- Carries both wheels of a 37 g toy airplane and softens its landings. It sinks at 0.9 m/s, which makes 15 mJ shared by two wheels.
- Datum: belly surface, at the centre of a slot in the plastic belly.
- Slot: 9.5 wide across the airplane, 1.35 fore and aft, 9.5 deep. Near its roof a sprung barb, 8.45 up, catches 0.3 under whatever is pushed in.
- Wheels: 15 across, bore 1.2, hub 3.5 long, axles level and in line.
- Caps outside the wheels: bore 0.95, 3.6 deep, pressed on.
- The airplane should stand steadily on smooth ground.
- Pushed in by hand, without tools. Wet grass.
- Needed: 100,000 a year.

A single piece of 1 mm stainless spring wire can be axle, spring and fastening at once. It is bent in one plane from axle to axle, every bend at 2 mm radius, so a wire bender makes it in one pass.

The top is a U that is 10.2 wide over the wire at the slot's mouth. Squeezed into 9.5 it grips the sides, and the barb clicks under its crossbar. The sides lean in by 3 degrees, which helps it start.

Below, the legs splay 43 degrees and drop the axles 32 mm, for a track of 71. Each has about 42 mm of wire to bend. At 1,400 MPa the root carries 137 N·mm, and a leg stores 137² × 42 / (6 × 190,000 × 0.049) = 14 mJ. Two make 28 against the 15 needed. A landing on one wheel could leave a slight bend, which can be straightened by hand.

The model, in build123d:

```python
"""Gear leg."""

import math
from build123d import *

WIRE_D, BEND_R = 1, 2
GEAR_LOOP, GEAR_LEAN = 9.4, 3  # the loop's width on the wire's centre line, and how its sides lean in
GEAR_SUNK = 9.5
GEAR_KNEE, GEAR_DROP, GEAR_SPLAY, AXLE_LONG = 1.5, 32, 43, 8.2


def tan(degrees):
    return math.tan(math.radians(degrees))


def side(x):
    return Plane.YZ.offset(x)


KNEE_X = GEAR_LOOP / 2 + (GEAR_DROP - GEAR_KNEE) * tan(GEAR_SPLAY)
GEAR_PATH = [(KNEE_X + AXLE_LONG, -GEAR_DROP), (KNEE_X, -GEAR_DROP), (GEAR_LOOP / 2, -GEAR_KNEE), (GEAR_LOOP / 2 - (GEAR_SUNK - WIRE_D / 2 + GEAR_KNEE) * tan(GEAR_LEAN), GEAR_SUNK - WIRE_D / 2)]  # one side's corners; z from the belly

with BuildPart() as leg:
    with BuildLine(Plane.XZ) as path:
        FilletPolyline(*GEAR_PATH, *[(-x, z) for x, z in GEAR_PATH[::-1]], radius=BEND_R)
    with BuildSketch(side(GEAR_PATH[0][0])):
        with Locations((0, -GEAR_DROP)):
            Circle(WIRE_D / 2)
    sweep(path=path.wire())

result = leg.part
```
